An indoor robot's scanning lidar, 200 g, turns at 10 revolutions a second and must be held level above the floor plate. The datum is the lidar's axis on the plate's top, y rearward. The lidar's underside lies 102 mm up, with M3 threads at (±22, ±18) and its lead leaving at the centre. The plate offers M4 threads at (±64, −28) and (±64, −14). Circuit boards end at y −37. Behind, casters swing in openings of 66 mm radius centred at (±102, 52), and cables run along the centre line on the plate. Sill strikes may reach ten times gravity. The robot is built 500 times a year.

The feet have only a narrow strip of plate between the boards and the caster openings, while the lidar sits further back. I fold a hat from 2 mm galvanised sheet: two feet, two legs and a top, with the cables passing underneath. Four bends cost less than a moulded tower with its tool.

Feet and legs are 26 mm wide, from y −34 to −8, which clears both neighbours. From the top, a plate 68 mm wide runs back to y 30, so that all four lidar screws find metal. A 14 mm hole in its middle passes the lead.

The legs are weakest sideways. With clamped ends the pair gives about 80 N/mm, so the lidar and the bracket's top, 0.28 kg together, sway at up to 85 Hz, far above the rotor's 10 Hz. Fore and aft, a 20 N shock at the lidar's middle, 127 mm up, bends the legs edgewise at under 6 MPa. Foot holes of 5 mm for M4 absorb the folding error.

CAD program (CadQuery, mm):

```python
"""Lidar bracket."""

import cadquery as cq

SIDES = (-1, 1)
CLEAR = {3: 3.4, 4: 4.5, 5: 5.5, 6: 6.6, 8: 9}


def pairs(*spots):
    """Each spot on both sides of the centre line."""
    return [(s * x, *rest) for s in SIDES for x, *rest in spots]


def corners(dx, dy, x=0, y=0):
    return [(x + a * dx, y + b * dy) for a in SIDES for b in SIDES]


def symmetric(half):
    return [*half, *((-x, y) for x, y in reversed(half))]


SKIRT_Z = 26
LIDAR_Y = 263
LIDAR_Z = 140
CHASSIS_T = 12
FLOOR = SKIRT_Z + CHASSIS_T
BRACKET_T, BRACKET_HALF, BRACKET_FOOT, BRACKET_Y, BRACKET_TOP = 2, 50, 73, (229, 255), (68, 293)
BRACKET_SCREWS, LIDAR_SCREWS = pairs((64, 235), (64, 249)), corners(22, 18, 0, LIDAR_Y)

BRACKET_H = LIDAR_Z - FLOOR
LIDAR_LEAD = 14

t, (y0, y1) = BRACKET_T, BRACKET_Y

# The folded sheet: inner bend radius t, outer 2 * t
under = symmetric([(BRACKET_FOOT, 0), (BRACKET_HALF - t, 0), (BRACKET_HALF - t, BRACKET_H - t)])
over = symmetric([(BRACKET_FOOT, t), (BRACKET_HALF, t), (BRACKET_HALF, BRACKET_H)])
bracket = (
    cq.Workplane("XZ", origin=(0, (y0 + y1) / 2 - LIDAR_Y, 0))
    .polyline(under + over[::-1])
    .close()
    .extrude((y1 - y0) / 2, both=True)
)
bracket = (
    bracket.edges("|Y")
    .filter(lambda e: abs(e.Center().x) < BRACKET_HALF + 1 and t / 2 < e.Center().z < BRACKET_H - t / 2)
    .fillet(t)
)
bracket = (
    bracket.edges("|Y")
    .filter(lambda e: abs(e.Center().x) < BRACKET_HALF + 1 and not t / 4 < e.Center().z < BRACKET_H - t / 4)
    .fillet(2 * t)
)

top = cq.Workplane("XY", origin=(0, (y0 + BRACKET_TOP[1]) / 2 - LIDAR_Y, BRACKET_H)).box(
    BRACKET_TOP[0], BRACKET_TOP[1] - y0, t, centered=(True, True, False)
).translate((0, 0, -t))

bracket = (
    bracket.union(top)
    .copyWorkplane(cq.Workplane("XY", origin=(0, 0, BRACKET_H)))
    .pushPoints([(x, y - LIDAR_Y) for x, y in BRACKET_SCREWS])
    .hole(CLEAR[4] + 0.5)
    .copyWorkplane(cq.Workplane("XY", origin=(0, 0, BRACKET_H)))
    .pushPoints([(x, y - LIDAR_Y) for x, y in LIDAR_SCREWS])
    .hole(CLEAR[3])
    .copyWorkplane(cq.Workplane("XY", origin=(0, 0, BRACKET_H)))
    .pushPoints([(0, 0)])
    .hole(LIDAR_LEAD)
)

result = bracket
```
